The rear housing of a four-pole 20 A residual current device clips to a 35 mm rail with 1 mm lips and keeps its poles apart: 5.5 mm through air and 6.3 mm over surfaces at 400 V. From the middle of the rail's face, eight wire clamps 10 mm wide and 8 mm long stand at ±9 and ±27 across and ±35 up, under strips 25 mm out; a ring transformer 29.4 mm in diameter and 7.4 mm thick is centred 13.5 down and 16.5 out, its axis upright, with a 38 mm wide flange on its upper side at 9.8 down; the fixed contacts' backs are at 2 down; a deck rests at 39.5 out, and the front housing starts at 26.5. A sprung catch, 10 mm wide with a nose and flanges 13 mm wide, slides up behind the rail's lower lip; its spring, 4 mm across and 9 mm long, starts 21.8 down. Two rubber pads, 6 × 3 × 2 mm, press on that lip at ±15.5 across and 15.8 down. It shares the row at 72 mm pitch, in a cabinet at up to 44 °C, and 2,000 are needed a year.

Everything live is dropped in from the front, so the base is a moulded tray with a room for each job: one bay for the transformer, four arc chambers and eight terminal cells. Polycarbonate of V0 grade insulates, is tough enough for rigid rail hooks, and welds well to a front housing of the same plastic.

It is 71.9 mm wide, 0.1 mm under the pitch. Floor and walls are 1.5 mm thick. The walls between the contacts rise to 37 mm, 10.5 mm above the joint, so that no straight path joins two contact tips.

Two posts, 2.1 × 10.5 mm, back the transformer's flange and go on up to carry the deck. The ring clears the floor by 0.3 mm.

Four hooks, each 10 mm wide, reach 1.5 mm behind the rail's upper lip. Each has a window in the floor above it, through which the mould forms it without a slide. Tongues 1.2 mm high on the side walls locate the front housing. Alone they would only just fill its rebates, which are 1.2 mm deep too, with nothing left over to melt. So a pointed ridge, 0.4 mm high and 0.46 mm wide, runs along the top of each tongue and melts in the weld.

The model, in CadQuery:

```python
"""RCD base. A bay for the transformer, with the deck's posts, a wall behind the fixed contacts, four arc chambers and eight terminal cells."""

import math
import cadquery as cq

rail_w = 35
foot_recess = 35.3
foot_slot = 1.2
foot_d = 5
foot_rib, hook_w, hook_reach = 2, 10, 1.5
catch_w = 10
catch_nose = 13
catch_flange = 1.8
catch_play = 0.2
catch_lip, catch_post = (23.3, 28.8), (2.4, 2.8)
catch_spring_y = 21.8
catch_spring_l = 9
rail_pad_size, rail_pad_seat, rail_pad_ats = (6, 3, 2), 1.5, [(s * 15.5, -15.8) for s in (1, -1)]
cage_w = 10
cage_l = 8
module = 18
module_h = 85
nose_h = 45
module_screw_y = 35
mouth_w = 7
tongue_w, tongue_h = 0.7, 1.2
ridge_w, ridge_h = 0.46, 0.4  # 60 degrees at its point
four_poles = [(k - 1.5) * module for k in range(4)]
contact_w = 6
pole_t = 1.5
pole_plate_z = 25
pole_plate_t = 1.5
pole_head_ys = {"breaker": 13.5, "rcd": 23}
pole_plate_top = pole_plate_z + pole_plate_t
cell_y, cell_z = module_screw_y - cage_l / 2 - 0.3, 14  # the inner edge of a terminal's cell, and the level just under its wire mouth
bay_y = cell_y - pole_t
band_t = 1.2
solenoid_at = (-2, 33.5)
pole_contact_y = solenoid_at[0] + band_t
rcd_w = 4 * module - 0.1
sum_y = -13.5
sum_core = (21.2, 27, 5)
sum_build = 1.2
rcd_contact_z = 30.2
deck_z = 39.5
least_draft = 0.6  # degrees, in bores and on ribs


def pads(w, h, start, end, at=((0, 0),), r=0, draft=0):
    """Rectangular blocks from one height to another; with draft, in degrees, they narrow toward end."""
    plane = cq.Workplane("XY", origin=(0, 0, start)).pushPoints(list(at))
    if r:
        profile = plane.placeSketch(cq.Sketch().rect(w, h).vertices().fillet(r))
    else:
        profile = plane.rect(w, h)
    return profile.extrude(end - start, taper=draft)


catch_guide, catch_guide_end = catch_nose / 2 + catch_play, catch_lip[1] + foot_rib
catch_posts = [(1.5, 1.25 - catch_spring_y), (2.8, -catch_spring_y - catch_spring_l - 1.4)]  # length and place

pole_mouth = mouth_w + 0.4, pole_plate_top - cell_z - 0.1
rcd_screws = [(x, s * module_screw_y) for s in (1, -1) for x in four_poles]
rcd_cell_l = module_h / 2 - pole_t - cell_y
rcd_cell_ys = [s * (cell_y + rcd_cell_l / 2) for s in (1, -1)]
sum_w = sum_core[2] + 2 * sum_build
bush_y = sum_y + sum_w / 2

t, top, draft, inner = pole_t, pole_plate_top, least_draft, rcd_w - 2 * pole_t
back = pole_contact_y - band_t

part = pads(rcd_w, module_h, top, 0, draft=draft)
part = part.cut(pads(inner, bay_y + back - t, top, t, [(0, (back - t - bay_y) / 2)], r=1, draft=draft))

# An arc chamber and two terminal cells for each of the four poles, between walls of one thickness.
walls = [(pole_t - rcd_w) / 2, -module, 0, module, (rcd_w - pole_t) / 2]
for left, right in zip(walls, walls[1:]):
    x, w = (left + right) / 2, right - left - pole_t
    part = part.cut(pads(w, bay_y - back, top, t, [(x, (bay_y + back) / 2)], r=1, draft=draft))
    part = part.cut(pads(w, rcd_cell_l, top, t, [(x, y) for y in rcd_cell_ys], r=1, draft=draft))

part = (
    part
    .union(pads(3.6, t + 0.3, t, top, [(x + s * (cage_w / 2 + 1.8), y) for x, y in rcd_screws for s in (1, -1)], draft=draft))  # the cages' guides
    .union(pads(inner - 1, t, top, rcd_contact_z - band_t, [(0, back - t / 2)], draft=draft))
    .union(pads(t, bay_y - back, top, deck_z - 2.5, [(k * module, (bay_y + back - 1) / 2) for k in (-1, 0, 1)], draft=draft))
    .union(pads(2.1, 10.5, t, deck_z, [(s * module, bush_y - 5.25) for s in (1, -1)], draft=draft))
    .cut(pads(3, 5, deck_z, deck_z - 7, [(-module, sum_y - 1)], draft=draft))  # for the secondary's leads
    .union(pads(3.6, 2, t, top, [(x + math.copysign(2.8, x), s * (pole_head_ys["rcd"] - 0.85)) for x in four_poles for s in (1, -1)], draft=draft))  # the terminal plates' stops
)
for s in (1, -1):
    part = part.cut(pads(contact_w + 0.2, t + 0.2, top, pole_plate_z, [(x, s * (bay_y + t / 2)) for x in four_poles]))
    part = part.cut(pads(pole_mouth[0], 3 * t, top, top - pole_mouth[1], [(x, s * module_h / 2) for x in four_poles], draft=draft))

# Tongues on the inner half of the side walls: they locate the cover, and the ridge along each melts in the weld.
part = part.union(pads(tongue_w, nose_h, top, top + tongue_h, [(s * (rcd_w / 2 - pole_t + tongue_w / 2), 0) for s in (1, -1)]))
for s in (1, -1):
    ridge = cq.Workplane("XZ", origin=(s * (rcd_w / 2 - pole_t + tongue_w / 2), nose_h / 2, top + tongue_h))
    part = part.union(ridge.polyline([(-ridge_w / 2, 0), (ridge_w / 2, 0), (0, ridge_h)]).close().extrude(nose_h))

# DIN foot: hooks above the rail, guides and spring posts for the catch below it.
edge, (post_w, post_h), (pad_l, pad_w, _) = foot_recess / 2, catch_post, rail_pad_size
guide, guide_l = catch_guide, catch_guide_end - edge
part = part.union(pads(inner, foot_rib, 0, -foot_d, [(0, edge + foot_rib / 2)], draft=1))
for s in (1, -1):
    upright = pads(foot_rib, guide_l, 0, -foot_d, [(s * (guide + foot_rib / 2), -edge - guide_l / 2)], draft=1)
    rib = pads(inner / 2 - guide, foot_rib, 0, -foot_d, [(s * (guide + inner / 2) / 2, -edge - foot_rib / 2)], draft=1)
    part = part.union(upright.union(rib))
for length, y in catch_posts:
    part = part.union(pads(post_w, length, 0, -post_h, [(0, y)]))

# Width, length, top and places of the lips that reach behind the rail and behind the catch's flanges.
reach, lap = edge + 0.1 - rail_w / 2 + hook_reach, (catch_nose - catch_w) / 2 + 0.1
foot_lips = [
    (hook_w, reach, -foot_slot, [(x, rail_w / 2 - hook_reach + reach / 2) for x in four_poles]),
    (lap, catch_lip[1] - catch_lip[0], -catch_flange - 0.1, [(s * (catch_w / 2 + catch_play + lap / 2), -sum(catch_lip) / 2) for s in (1, -1)]),
]
# Each lip is moulded through a window in the floor.
for w, length, lip_top, at in foot_lips:
    part = part.union(pads(w, length, lip_top, lip_top - foot_rib, at))
    part = part.cut(pads(w, length, lip_top, t, at))

part = part.union(pads(pad_l + 4, pad_w + 2.6, t / 2, rail_pad_seat + 1.2, rail_pad_ats, r=1, draft=1))
part = part.cut(pads(pad_l + 0.6, pad_w + 0.6, 0, rail_pad_seat, rail_pad_ats, r=0.6, draft=1))

result = part
```
